This is the upper case of a 320 mm round robot vacuum cleaner (50,000 a year), and it must bear a 100 N foot. From the body's centre at floor level, front at -y, it meets the chassis at a seam of 160 mm radius, 25 mm up, at screw towers 57 mm up at (±108, 64) and (±52, 114), and at the 126 by 80 mm rim of a bin well, 60.8 mm up, centred at y = 19; a bumper covers its front half outside a radius of 141.7 mm, and slides back 3.5 mm on sleeves at (±60, -108) that end 59.8 mm up. It carries a lid of 97.7 mm radius, cut straight at y = -83.5, on 4 mm hinge pins at y = -94, 63.5 mm up, near x = ±44, a 6 by 3 mm magnet at y = 88, a 23.8 by 22.6 mm button frame at y = -110 and the button's circuit board, screwed on 58 mm up at (±21, -110), and clears the frame of a socket panel, 35.6 mm wide and reaching 43.8 mm up, 130° round from the front to the left.

One moulding holds all these neighbours in place. I use ABS, about 2.2 mm thick.

- **Two halves:** the rear has a full skirt down to the seam. The front stops at the floor of a groove that runs on under the bumper's edge, so no shell wall stands in the bumper's way.
- **Lid tray:** its floor is 63 mm up and rests on the bin well's rim, which helps to carry a foot. It leaves 1 mm round the lid and 1.5 mm along the straight edge. A scoop behind the lid goes down to the same floor, for a finger.
- **Straight pull:** every screw boss hangs down from the deck. The hinge pins lie in slots that are open below, so the mould needs no slides for them; keepers close the slots later.
- **Socket window:** it is open at the seam, and its sides have 3° of draft, because the mould's halves shut on each other there.

The model, in CadQuery:

```python
"""Top shell."""

import math
import cadquery as cq

WALL = 2.2  # shells and chassis
DRAFT = 1
RIB_DRAFT = 0.6
SHUT_DRAFT = 3  # where the halves of a mould shut on each other
COVE, RIB_COVE = 1.1, 0.6  # inside corners between walls, and at the roots of ribs and bosses
PILOT_D = 2
BOSS_D = 5.8
PILOT_DEPTH = 8
BODY_R = 160
SEAM_Z = 25
SEAM_CHAMFER = 0.3
LAP_H = 2
GROOVE_Z, RIM_Z = 62, 68
LEDGE_Z = GROOVE_Z - WALL
DECK_R, DECK_EDGE_Z, DECK_SLOPE = 134.5, 68.5, 0.044
LIP_R = 141.7
LEDGE_R = 144  # the groove's floor runs on under the bumper
SHELL_END_Y = -3
END_LEAN = 3
APRON_Y, END_COVE = -16, 0.5  # closes the gap behind the bumper's ends
RIM = [(144.5, RIM_Z, 0.8), (150.6, 67.4, 1.5), (151.3, 64), (158.4, 61.2, 11)]
SKIRT_FOOT = [(BODY_R, SEAM_Z + SEAM_CHAMFER), (BODY_R - SEAM_CHAMFER, SEAM_Z), (158.9, SEAM_Z), (158.8, SEAM_Z + LAP_H + 0.2), (157.7, SEAM_Z + LAP_H + 0.2)]
RIM_LINING = [(156.3, 59.7, 8.8), (149.1, 62.5, 1), (148.7, 65.4, 0.5), (145.8, 65.7, 0.5)]
BUTTON_Y = -110
BUTTON_R = 4.5
SURROUND_W = 23.8
SURROUND_L = 22.6
LID_R = 97.7
LID_FLAT_Y = -83.5
LID_GAP = 1
LID_FLAT_GAP = 1.5
SCOOP_Y, SCOOP_R, SCOOP_FLOOR_R = 79, 44, 27
TRAY_Z = 63  # under the lid
BUMPER_STROKE = 3.5
TONGUE_X = 60
TONGUE_Y = -108
TONGUE_W = 13
WELL_X, WELL_Y0, WELL_Y1, WELL_R = 63, -21, 59, 8
HINGE_X = 44
HINGE_Y = -94
HINGE_Z = 63.5
HINGE_W = 9
HINGE_PIN_D = 4
KEEPER_Z = 61.4
KEEPER_SCREW_X = 10.4
HINGE_PIN_L = 3.1
MAGNET_Y, MAGNET_D, MAGNET_H = 88, 6, 3
BUTTON_BOARD_Z = 58
BUTTON_SCREW_X = 21
BUTTON_SEAT_Z = 66.5
PORT_ANGLE = 130
PORT_R = 153
PORT_W = 36
PORT_TOP_Z = 44
CASE_SCREWS, CASE_TOWER_Z = [(108, 64), (-108, 64), (52, 114), (-52, 114)], 57
SIDES = (1, -1)


def tan(degrees):
    return math.tan(math.radians(degrees))


def contour(plane, *corners):
    """A closed outline through corners (x, y), or (x, y, radius) where the corner is round."""
    points, outline = [cq.Vector(c[0], c[1]) for c in corners], cq.Workplane(plane)
    for k, corner in enumerate(corners):
        p, r = points[k], corner[2] if len(corner) > 2 else 0
        a, b = (points[k - 1] - p).normalized(), (points[(k + 1) % len(points)] - p).normalized()
        half = a.getAngle(b) / 2
        start = p + a * (r / math.tan(half))
        outline = outline.lineTo(start.x, start.y) if k else outline.moveTo(start.x, start.y)
        if r:
            outline = outline.threePointArc(p + (a + b).normalized() * (r / math.sin(half) - r), p + b * (r / math.tan(half)))
    return outline.close()


def oblong(x0, x1, y0, y1, r=0):
    return contour("XY", (x0, y0, r), (x1, y0, r), (x1, y1, r), (x0, y1, r))


def centred(w, l, r=0, at=(0, 0)):
    return oblong(at[0] - w / 2, at[0] + w / 2, at[1] - l / 2, at[1] + l / 2, r)


def tapered(outline, z0, z1, draft=DRAFT):
    """A drafted extrusion: the outline lies at z0 and shrinks toward z1."""
    solid = outline.extrude(abs(z1 - z0), taper=draft)
    return (solid if z1 > z0 else solid.mirror("XY")).translate((0, 0, z0))


def slab(outline, z0, z1):
    return outline.extrude(abs(z1 - z0)).translate((0, 0, min(z0, z1)))


def pad(at, w, l, z0, z1, r=0, draft=DRAFT):
    """A drafted block, w by l at its tip z1, which grows toward its root z0."""
    grow = abs(z1 - z0) * tan(draft)
    return tapered(centred(w + 2 * grow, l + 2 * grow, r and r + grow, at), z0, z1, draft)


def peg(at, d, z0, z1, draft=DRAFT):
    """A round boss or cored hole, d across at its tip z1, which grows toward its root z0."""
    base, axis, h = cq.Vector(at[0], at[1], z0), cq.Vector(0, 0, 1 if z1 > z0 else -1), abs(z1 - z0)
    if draft:
        return cq.Workplane(obj=cq.Solid.makeCone(d / 2 + h * tan(draft), d / 2, h, base, axis))
    return cq.Workplane(obj=cq.Solid.makeCylinder(d / 2, h, base, axis))


def hole(at, d, z0, z1):
    return peg(at, d, z0, z1, 0)


def pilot(at, z0, z1):
    """A cored hole for a thread-forming screw, from its mouth at z0."""
    return peg(at, PILOT_D + 0.06 - 2 * abs(z1 - z0) * tan(RIB_DRAFT), z0, z1, RIB_DRAFT)


def turned(*outline):
    """A solid of revolution about z from an outline of (radius, height)."""
    return contour("XZ", *outline).revolve(360, (0, 0, 0), (0, 1, 0))


def across(x0, x1, *outline):
    """An outline of (y, z), extruded along x."""
    return contour("YZ", *outline).extrude(x1 - x0).translate((x0, 0, 0))


def behind(y, lean=END_LEAN):
    """All that lies behind a plane which crosses the seam at y and leans back."""
    return across(-250, 250, (y - 50 * tan(lean), SEAM_Z - 50), (250, SEAM_Z - 50), (250, SEAM_Z + 100), (y + 100 * tan(lean), SEAM_Z + 100))


def inside_corners(part, z0, z1=None):
    """The edges at one height, or between two, where faces meet in a sharp inside corner."""
    solid, corners = part.val(), []
    for edge in solid.Edges():
        middle = edge.positionAt(0.5)
        if not z0 - 0.01 <= middle.z <= (z0 if z1 is None else z1) + 0.01:
            continue
        normals = [face.normalAt(middle).normalized() for face in edge.ancestors(solid, "Face").Faces()]
        if len(normals) == 2 and normals[0].cross(normals[1]).Length > 0.5:
            # a step out of one face and into the other stays in the material only at an inside corner
            if solid.isInside(middle + (normals[0] - normals[1]) * 0.01):
                corners.append(edge)
    return corners


def paired(*features):
    """The features and their mirror images on the robot's other side."""
    return [*features, *(f.mirror("YZ") for f in features)]


def together(features):
    """All the features' solids on one workplane."""
    return cq.Workplane().newObject([solid for f in features for solid in f.solids().vals()])


def deck_z(r):
    return DECK_EDGE_Z + (DECK_R - r) * DECK_SLOPE


def bearing(r, angle):
    """A place on the floor plan, at an angle from the front toward the robot's left."""
    return cq.Location((0, 0, 0), (0, 0, 1), angle) * cq.Location((0, -r, 0))


KEEPER_SCREWS = [(side * HINGE_X + end * KEEPER_SCREW_X, HINGE_Y) for side in SIDES for end in SIDES]
PORT = bearing(PORT_R, PORT_ANGLE)


def well(grow):
    return oblong(-WELL_X - grow, WELL_X + grow, WELL_Y0 - grow, WELL_Y1 + grow, WELL_R + grow)


def ledge_cone():
    """What the shell keeps of its front half, where the bumper covers it."""
    return turned((0, 0), (LEDGE_R + GROOVE_Z * tan(SHUT_DRAFT), 0), (LEDGE_R, GROOVE_Z), (DECK_R + 4, GROOVE_Z), (DECK_R + 4, 80), (0, 80))


def lid_plan(grow, flat_grow):
    r, y = LID_R + grow, LID_FLAT_Y - flat_grow
    x = math.sqrt(r * r - y * y)
    return cq.Workplane("XY").moveTo(-x, y).lineTo(x, y).threePointArc((0, r), (-x, y)).close()


def tray(grow, top):
    """The room under the lid or, grown by a wall, its outside."""
    block = tapered(lid_plan(LID_GAP + grow, LID_FLAT_GAP + grow), top, TRAY_Z - grow, 2)
    return block.edges("not(<Z or >Z)").fillet(2 + grow).edges("<Z").fillet(COVE + grow)


def hinge_slot():
    return pad((HINGE_X, -77), HINGE_W + 2, 24, TRAY_Z - WALL - 1, 67.8, 0, SHUT_DRAFT)


def port_notch():
    return cq.Workplane(obj=pad((0, -5), PORT_W, 12, SEAM_Z - 1, PORT_TOP_Z, 0, SHUT_DRAFT).val().moved(PORT))


under_tray, under_deck = TRAY_Z - WALL, 67.6

# Deck, groove, rim and skirt; the front half ends at the groove's floor
shell = turned(
    (80, deck_z(80)), (DECK_R, DECK_EDGE_Z, 0.8), (DECK_R + 0.5, GROOVE_Z, 0.8), (LIP_R - 0.2, GROOVE_Z, 0.8), *RIM, *SKIRT_FOOT, *RIM_LINING, (144.7, 63.5), (144.6, LEDGE_Z),
    (DECK_R - 1.6, LEDGE_Z, 0.8 + WALL), (DECK_R - 2.1, deck_z(DECK_R - 2) - WALL, COVE), (80, deck_z(80) - WALL),
).rotate((0, 0, 0), (0, 0, 1), -90)
shell = shell.union(
    turned((143, 61), (145.5, 66.7), (149.6, 66.4), (150.2, 63.2), (157.4, 60.4, 10), (159.3, SEAM_Z), (145, SEAM_Z))
    .rotate((0, 0, 0), (0, 0, 1), -90)
    .cut(behind(SHELL_END_Y + WALL))
    .intersect(behind(SHELL_END_Y))
)
shell = shell.union(
    turned((LEDGE_R - WALL, 61), (LEDGE_R + 3, 61), (LEDGE_R + 3, SEAM_Z), (LEDGE_R - 0.3, SEAM_Z))
    .cut(behind(SHELL_END_Y + WALL))
    .intersect(behind(APRON_Y, -END_LEAN))
)
shell = shell.cut(cq.Workplane("XY").circle(170).extrude(80).cut(ledge_cone()).cut(behind(SHELL_END_Y)))
end_corners = [
    edge for edge in inside_corners(shell, SEAM_Z, GROOVE_Z)
    if APRON_Y <= edge.positionAt(0.5).y <= SHELL_END_Y + 2 * WALL and 2 * WALL < edge.Length() < GROOVE_Z
]
shell = shell.newObject(end_corners).fillet(END_COVE)

# The tray under the lid, and the finger scoop
shell = shell.union(tray(WALL, 68.9))
shell = shell.newObject(inside_corners(shell, under_deck, 68.5)).fillet(COVE)
shell = shell.union(turned((0, under_tray), (SCOOP_FLOOR_R + 0.5, under_tray, 16), (SCOOP_R - 0.4, 68.3), (0, 68.3)).translate((0, SCOOP_Y, 0)))
shell = shell.cut(together([
    tray(0, 71),
    turned((0, TRAY_Z), (SCOOP_FLOOR_R, TRAY_Z, 14), (SCOOP_R, 71), (0, 71)).translate((0, SCOOP_Y, 0)),
]))

# Bosses, hinge saddles and the button's seat
shell = shell.union(together(
    [peg(at, BOSS_D, under_deck, CASE_TOWER_Z) for at in CASE_SCREWS]
    + [peg((0, MAGNET_Y), MAGNET_D + 3.2, under_tray, TRAY_Z - MAGNET_H - 1.5)]
    + [peg(at, BOSS_D, under_deck + 0.8, KEEPER_Z) for at in KEEPER_SCREWS]
    + paired(
        peg((TONGUE_X, TONGUE_Y), BOSS_D, under_deck, LEDGE_Z),
        peg((BUTTON_SCREW_X, BUTTON_Y), BOSS_D, under_deck, BUTTON_BOARD_Z),
        *[pad((HINGE_X + end * (HINGE_W / 2 + 1.8), HINGE_Y), 2.8, HINGE_PIN_D + 3.6, under_deck + 0.8, KEEPER_Z) for end in SIDES],
    )
    + [pad((0, BUTTON_Y), SURROUND_W + 3, SURROUND_L + 3, under_deck + 1, BUTTON_SEAT_Z, BUTTON_R + 2.8)]
))
shell = shell.newObject([edge for edge in inside_corners(shell, under_tray, under_deck) if edge.IsClosed()]).fillet(RIB_COVE)
pin_slot = across(
    HINGE_X - HINGE_W, HINGE_X + HINGE_W,
    (HINGE_Y - HINGE_PIN_D / 2 - 0.15, KEEPER_Z - 1),
    (HINGE_Y + HINGE_PIN_D / 2 + 0.15, KEEPER_Z - 1),
    (HINGE_Y + HINGE_PIN_D / 2 + 0.08, HINGE_Z + HINGE_PIN_D / 2 + 0.1, 2),
    (HINGE_Y - HINGE_PIN_D / 2 - 0.08, HINGE_Z + HINGE_PIN_D / 2 + 0.1, 2),
)
shell = shell.cut(together(
    [pilot(at, CASE_TOWER_Z, CASE_TOWER_Z + PILOT_DEPTH + 1.5) for at in CASE_SCREWS]
    + [pilot(at, KEEPER_Z, 67.6) for at in KEEPER_SCREWS]
    + paired(
        pilot((TONGUE_X, TONGUE_Y), LEDGE_Z, 67),
        pilot((BUTTON_SCREW_X, BUTTON_Y), BUTTON_BOARD_Z, 67),
        hinge_slot(),
        pin_slot.intersect(pad((HINGE_X, HINGE_Y), HINGE_W + 2 * HINGE_PIN_L + 0.6, 10, KEEPER_Z - 1, 67)),
    )
))

# Openings for bin, button, magnet, port panel and the bumper's tongues
shell = shell.cut(together(
    [
        slab(well(0.3), under_tray, TRAY_Z),
        hole((0, MAGNET_Y), MAGNET_D + 0.1, TRAY_Z, TRAY_Z - MAGNET_H),
        port_notch(),
        slab(centred(SURROUND_W + 0.2, SURROUND_L + 0.2, BUTTON_R + 1.4, (0, BUTTON_Y)), BUTTON_SEAT_Z, 72),
    ]
    + paired(
        slab(oblong(TONGUE_X - TONGUE_W / 2 - 1, TONGUE_X + TONGUE_W / 2 + 1, -150, -100), LEDGE_Z - 1, GROOVE_Z + 1)
        .cut(hole((0, 0), 2 * (LIP_R - BUMPER_STROKE - 0.8), 0, 80))
    )
))

result = shell
```
